A mower's cutting motor hangs in a cup on two parallel links, one 40 mm above the other, so that it can move up and down and stay level. This is the lower one.

Datum: middle of the front pin; x toward the tail, y across.
- Both pins are 5.95 mm across and lie along y, 142 mm apart.
- The front pin is held in walls with inner faces at y ±50.3.
- The rear pin passes the cup's ears, whose outer faces lie at y ±33.1. Its clips sit at y ±42.7.
- The cup, 64 mm across, stands at x 101 between the pins.
- A fixed wall lies 15 mm ahead of the front pin.
- Swing: 17 degrees down, 9 up.
- Pull or push along the link: 250 N, when the cutter hits a stump.
- Play at each pin no more than 0.05 mm, or the blades hang crooked.
- Wet clippings all round. 60,000 a year.

The cup stands in the way of a single bar, so the link has two arms, one on each side, in the 9.6 mm between the cup's ears and the clips. A cross-bar ahead of the front pin ties them together, and clears the wall as it swings.

Strength is no problem. Each arm is 12 mm high with some 56 mm² of section, so 250 N over both gives about 2 MPa. Stiffness and true holes matter more, hence glass-filled PA6, which also wears well on a steel pin.

Pockets from above and below leave two 2 mm sides and a 2.4 mm web. The walls stay even, and the arms cool without warping.

The eyes are 12.6 mm across. The front ones run out to y ±49, just short of the walls, which guides the link sideways and gives it a wide stance. All holes are moulded small and reamed to 6 mm in one jig, since moulding alone won't hold 0.05 mm of play.

CAD program (CadQuery, mm):

```python
"""Lower link. Origin on its front pin. Two ribbed arms pass the cup; their eyes are moulded with stock, and reamed."""

import cadquery as cq

DRAFT = 1.0
CHANNEL_Y = 49.6  # inner faces of the walls that carry the front pin, at their root above; they lean out to 50.3 at the pin
LINK_X = (219, 361)
LINK_Y = (34, 42)
PIN_D = 6

stock = 0.0

long, (inner, outer), half, bays = LINK_X[1] - LINK_X[0], LINK_Y, 6, 4
bay = (long - 9) / bays
middle = (inner + outer) / 2

# arms, and the bar that joins them in front
link = (
    cq.Workplane("XY")
    .pushPoints([(long / 2, -middle), (long / 2, middle)])
    .rect(long, outer - inner - 0.6)
    .extrude(half, both=True, taper=DRAFT)
)
bar = (
    cq.Workplane("XY")
    .center(-6.9, 0)
    .rect(3, 2 * outer)
    .extrude(half - 1, both=True, taper=DRAFT)
)
link = link.union(bar)

# eyes
for side in (-1, 1):
    face = cq.Workplane("XZ").workplane(offset=side * inner)
    front = face.circle(12.6 / 2).extrude(side * (CHANNEL_Y - 0.6 - inner))
    rear = face.moveTo(long, 0).circle(12.6 / 2).extrude(side * (outer - inner), combine=False)
    link = link.union(front).union(rear)

# pockets between the ribs, from above and below
pocket = (
    cq.Workplane(cq.Plane(origin=(0, 0, half + 1), xDir=(1, 0, 0), normal=(0, 0, -1)))
    .placeSketch(cq.Sketch().rect(bay - 2, outer - inner - 4.6).vertices().fillet(1))
    .extrude(half + 1 - 1.2, taper=DRAFT)
)
pocket = pocket.union(pocket.mirror("XY"))
pockets = (
    cq.Workplane("XY")
    .center(long / 2, 0)
    .rarray(bay, 2 * middle, bays, 2)
    .eachpoint(lambda loc: pocket.val().moved(loc))
)
link = link.cut(pockets)

# pin bores
bores = (
    cq.Workplane("XZ")
    .pushPoints([(0, 0), (long, 0)])
    .circle((PIN_D - stock) / 2)
    .extrude(60, both=True)
)
result = link.cut(bores)
```
